One part carries the foot of a lifting screw and its belt motor. Positions are x, y in mm from the screw's axis. On top sits an 80 mm square bearing unit with a Ø63 spigot and four M8 at (±30, ±30); it presses down with up to 9,000 N. Below hangs a brake: three M5 on Ø92, the first at +x. Four Ø20 posts with M8 screws support everything at x −205 and 55, y ±85. An 80 mm square motor rises through from a slide below, at x −158.85, and must move 6 mm inward and 2 outward; the slide has M8 threads at ±30, ±56 from the motor. Also attached: buffers, M6 at (0, ±56); a tensioning block, M6 at (−87, ±12); an M12 × 1 sensor at (−80, 29); a Ø10 cable bush at (−62, 82); side guards, M5 at x −170 and 20. Dry cabinet, 200 yearly.

All these neighbours share one level, so one flat plate can locate them together. I cut it by laser from 12 mm S235, tap it and plate it with zinc. It measures 290 × 200 mm, just enough to surround the posts.

The worst bending is across the bearing's hole. The far posts, on the motor's side, carry 9,000 × 55 / 260 = 1,904 N, and the hole and the buffers' two threads leave 124.5 mm of the width. Even with no help from the bearing unit, 1,904 N × 205 mm gives about 131 MPa there, and S235 yields at 235 MPa. Twelve millimetres also lets the guards' M5 threads go straight into the edges.

The motor's window is 90 × 82 mm: the motor, 8 mm of travel and 1 mm clear all round. Four slots, 9 mm wide with the same travel, guide the slide's screws, so the belt can be fitted and tensioned without moving the screw.

The bearing's hole is Ø63.5. The spigot drops in freely, and the four M8 screws fix the unit.

CAD program (build123d, mm):

```python
"""Drive plate."""

import math
from types import SimpleNamespace as Size
from build123d import *

PITCH = {2.5: 0.45, 3: 0.5, 4: 0.7, 5: 0.8, 6: 1.0, 8: 1.25, 10: 1.5, 12: 1.75, 16: 2.0}
CLEAR = {2.5: 2.9, 3: 3.4, 4: 4.5, 5: 5.5, 6: 6.6, 8: 9.0, 10: 11.0, 12: 13.5}
DOWN = (Align.CENTER, Align.CENTER, Align.MAX)
SCREW_BRAKE = Size(d=104, height=22, coil=14, disc=4, bore=47, circle=92, seat=23, flats=20, hub=(11, 22.5), lead=(-62, 82))  # holds the column without the belt
DRIVE_PLATE = (290, 200, 12)
DRIVE_X = -75
DRIVE_POSTS = (260, 170)
SUPPORT = Size(side=80, height=25, pilot=63, holes=60)
BELT_CENTRES = 158.85
SERVO = Size(side=80, length=190, pilot=70, circle=90, shaft=19, shaft_l=35)
SLIDE_SCREWS = (60, 112)
SLIDE_TRAVEL = (-2, 6)
JACK = (16, 40, 28)
JACK_X = -87
BELT_SENSOR = (-80, 29, 10)  # over the belt's edge, and how far
SENSOR = Size(d=12, pitch=1, thread=55, length=65)
LAMP_LEAD = 10


def polar(radius, angle, z=0.0):
    return (radius * math.cos(math.radians(angle)), radius * math.sin(math.radians(angle)), z)


def ring_of(circle, count, z=0.0, start=0.0):
    """Places evenly spaced on a bolt circle."""
    return [Pos(polar(circle / 2, start + 360 * k / count, z)) for k in range(count)]


def corners(dx, dy, z=0.0):
    return [Pos(sx * dx / 2, sy * dy / 2, z) for sx in (-1, 1) for sy in (-1, 1)]


def bored(places, diameter, depth):
    """Plain holes, each down its place's z."""
    with Locations(*places):
        Cylinder(diameter / 2, depth, align=DOWN, mode=Mode.SUBTRACT)


def pierced(places, diameter, reach):
    """Holes that run both ways from their places, for curved and thin walls."""
    with Locations(*places):
        Cylinder(diameter / 2, 2 * reach, mode=Mode.SUBTRACT)


def tapped(places, thread, depth):
    """Blind threads, with the tap drill three pitches deeper."""
    bored(places, thread, depth)
    bored(places, round(thread - PITCH[thread] + 0.01, 1), depth + 3 * PITCH[thread])


def window(x, y, radius, plane=Plane.XY):
    """A rounded rectangle between two spans."""
    with BuildSketch(plane) as sketch:
        with Locations((sum(x) / 2, sum(y) / 2)):
            RectangleRounded(x[1] - x[0], y[1] - y[0], radius)
    return sketch.sketch


def span(width):
    return (-width / 2, width / 2)


def flat_plate(x, y, thickness, radius=3, holes=()):
    """A laser-cut plate on z = 0; holes are (places, diameter)."""
    with BuildPart() as plate:
        extrude(window(x, y, radius), thickness)
        for places, diameter in holes:
            pierced(places, diameter, thickness)
    return plate.part


def drive_posts():
    return [Pos(DRIVE_X, 0) * place for place in corners(*DRIVE_POSTS)]


def buffer_places():
    return [Pos(0, side * 56) for side in (-1, 1)]


def jack_holes(z=0.0):
    return [Pos(0, y, z) for y in span(JACK[1] - 16)]


def belt_guards():
    return [Pos(DRIVE_X, 0) * Rot(0, 0, turn) for turn in (0, 180)]


def belt_guard_holes(out=0.0):
    return [Pos(x, -DRIVE_PLATE[1] / 2 - out, DRIVE_PLATE[2] / 2) * Rot(90, 0, 0) for x in span(DRIVE_PLATE[0] - 100)]


motor, thickness = Pos(sum(SLIDE_TRAVEL) / 2 - BELT_CENTRES, 0), DRIVE_PLATE[2]
travel = SLIDE_TRAVEL[1] - SLIDE_TRAVEL[0]
with BuildPart() as plate:
    add(flat_plate([DRIVE_X + v for v in span(DRIVE_PLATE[0])], span(DRIVE_PLATE[1]), thickness, 8, [
        ([Pos()], SUPPORT.pilot + 0.5), (corners(SUPPORT.holes, SUPPORT.holes), 8), (drive_posts(), CLEAR[8]), (buffer_places(), 6),
        (ring_of(SCREW_BRAKE.circle, 3), 5), ([Pos(SCREW_BRAKE.lead)], LAMP_LEAD), ([Pos(JACK_X, 0) * hole for hole in jack_holes()], CLEAR[6]), ([Pos(BELT_SENSOR[:2])], SENSOR.d)]))
    with BuildSketch():
        with Locations(motor):
            RectangleRounded(SERVO.side + 2 + travel, SERVO.side + 2, 3)
            with Locations(*corners(*SLIDE_SCREWS)):
                SlotCenterToCenter(travel, CLEAR[8])
    extrude(amount=thickness, mode=Mode.SUBTRACT)
    tapped([half * hole for half in belt_guards() for hole in belt_guard_holes()], 5, 10)

result = plate.part
```
